Five crossbars carry a gangway's walkway on a flat-topped steel frame. Measured from each bar's middle, two 80 mm wide beams stand on it at ±450 mm, held by M12 screws from below into their undersides. Two of the five bars are also bolted to the frame by four M16, at ±366 mm and 20 mm either side of the bar's centre line. Floor plate and side strips are screwed down with M6 at −235 and +335 mm, a cable cover or earth lead at −325 mm. At worst a beam presses on a bolted bar with 4.8 kN. All but the rearmost bar, which has a step welded to its top, lie flat on the frame, in salt spray, and fifty are made a year.

One flat bar does for all five places. Every bar gets the M16 holes, though only two use them, because one drill jig and one stock item cost less than two kinds.

It is 80 × 25 mm 6061-T6, sawn 980 mm long so that it ends flush with the beams' outer faces. The beam's load sits 84 mm outside the M16 bolts: 4.8 kN × 84 mm = 403 N·m. Across the two 17.5 mm holes 45 mm of width remain, which gives 86 MPa. The frame beneath reaches further out than the bolts, so the true figure is lower.

The M12 holes are countersunk from below, since a head standing proud would hold the bar off the frame. The three M6 holes are tapped right through, which gives them ample thread. Powder coating keeps salt off the aluminium where it rests on steel. The rearmost bar is coated after its step is welded on. The coating also insulates, so under the lug of the earth lead it is scraped off to bare metal, and the finished joint is greased against salt.

The part in CadQuery (millimetres):

```python
"""Sleeper. X runs along the bar from its end on the minus side, so its middle lies at X = 490; Y and Z start at the middle of its section, Z up."""

import cadquery as cq

SIDES = (-1, 1)
CLEAR_OF = {12: 13.5, 16: 17.5}  # ISO 273 medium

WALKWAY_BOLT_X = (-20, 20)
WALKWAY_BOLT_Y = 366
BEAM_Y = 450
BEAM_W = 80
SLEEPER_LENGTH = 2 * BEAM_Y + BEAM_W
SLEEPER_W = 80
SLEEPER_T = 25
BRIDGE_Y = 50
STRIP_GAUGE = 570
FLOOR_SCREW_Y = [BRIDGE_Y + s * STRIP_GAUGE / 2 for s in SIDES]
BOND_Y = -325

MIDDLE = (SLEEPER_LENGTH / 2, 0, 0)

result = (
    cq.Workplane("XY", origin=MIDDLE)
    .box(SLEEPER_LENGTH, SLEEPER_W, SLEEPER_T)
    # beam screws, sunk from below
    .faces("<Z").workplane(origin=MIDDLE)
    .pushPoints([(s * BEAM_Y, 0) for s in SIDES])
    .cskHole(CLEAR_OF[12], 2.24 * 12, 90)
    # walkway bolts
    .faces(">Z").workplane(origin=MIDDLE)
    .pushPoints([(s * WALKWAY_BOLT_Y, x) for s in SIDES for x in WALKWAY_BOLT_X])
    .hole(CLEAR_OF[16])
    # tapped M6 for the floor screws and the bond
    .faces(">Z").workplane(origin=MIDDLE)
    .pushPoints([(y, 0) for y in (*FLOOR_SCREW_Y, BOND_Y)])
    .hole(6)
)
```
